A camera post on an underwater machine needs a base. The post is a folded 316 channel, 76 wide and 70 deep, welded upright on your part. Take the middle of the channel's back as datum, forward being its open side.

Two M6 screws hold the base, 39 forward and 55 to each side. They pass through a 4 mm plastic flange, on which the base lies, into a steel plate. The steel ends 24 forward of the datum in the middle and 16 forward at 64 to each side; behind that the flange has only foam under it. The flange rises into a wall 67 to each side and 13 behind the datum, with inner corners of about R14. Ahead it is open. The camera sits 290 mm up, and a knock of 200 N in any direction should not bend anything. Forty a year, sea water.

The knock gives 200 N × 290 mm = 58 N·m. Fore and aft is the worse direction, since both screws stand on one line. From there it is 41 mm to the front edge, but to the rear the steel ends after 15 mm in the middle, and I don't count on the foam. A backward knock thus makes each screw pull at most 58 / (2 × 0.015) = 1930 N.

That force bends the base between post and screw, over 17 mm. At 6 mm thick and 85 deep it sees 64 MPa, and 316 yields at about 200. The thickness also keeps the base flat on the plastic, so the load is spread and the flange is not dented.

The outline is 128 × 85. It leaves 3 mm to the walls at each side and 8 behind, and its rear corners are R14 to follow theirs. It shows 5 mm behind the channel and 10 ahead, enough for a weld. Laser-cut 316 matches the post, and the 6.6 mm holes take the M6 screws.

CAD program (build123d, mm):

```python
"""Post foot. The brief's datum lies at x = 296, y = 0; +x is forward, and z = 0 is the underside."""

from math import radians, sin, tan
from build123d import *

MAST_U = 296
MAST_FOOT_T = 6
MAST_SCREW = (335, 55)
LAMP_U = 352
Z = Vector(0, 0, 1)


def outline(*corners):
    """A face through the corners (x, y); a third number rounds that corner, or chamfers it if negative."""
    points, runs = [Vector(c[0], c[1]) for c in corners], []
    for k, (point, corner) in enumerate(zip(points, corners)):
        size = corner[2] if len(corner) > 2 else 0
        back, on = (points[k - 1] - point).normalized(), (points[(k + 1) % len(points)] - point).normalized()
        half = radians(back.get_angle(on)) / 2
        reach = size / tan(half) if size > 0 else -size
        crest = point + (back + on).normalized() * (size / sin(half) - size) if size > 0 else None
        runs.append((point + back * reach, crest, point + on * reach))
    edges = []
    for (start, crest, end), (following, _, _) in zip(runs, runs[1:] + runs[:1]):
        if (end - start).length > 1e-6:
            edges.append(Edge.make_line(start, end) if crest is None else Edge.make_three_point_arc(start, crest, end))
        if (following - end).length > 1e-6:
            edges.append(Edge.make_line(end, following))
    face = Face(Wire(edges))
    return face if face.normal_at().Z > 0 else -face


def cut_holes(places, d, depth=None):
    with Locations(*places):
        Hole(d / 2, depth)


def plate(face, t, holes=()):
    """A flat piece on z = 0; holes are (diameter, centres)."""
    with BuildPart() as part:
        extrude(face, amount=t, dir=Z)
        for d, centres in holes:
            cut_holes([(x, y, t) for x, y in centres], d)
    return part.part


def both_ends(points):
    return [(s * u, s * v) for s in (1, -1) for u, v in points]


MAST_SCREWS = both_ends([(MAST_SCREW[0], s * MAST_SCREW[1]) for s in (1, -1)])

u0, u1, half = MAST_U - 5, LAMP_U + 24, MAST_SCREW[1] + 9

result = plate(outline((u0, -half, 14), (u1, -half, 8), (u1, half, 8), (u0, half, 14)), MAST_FOOT_T, [(6.6, MAST_SCREWS[:2])])
```
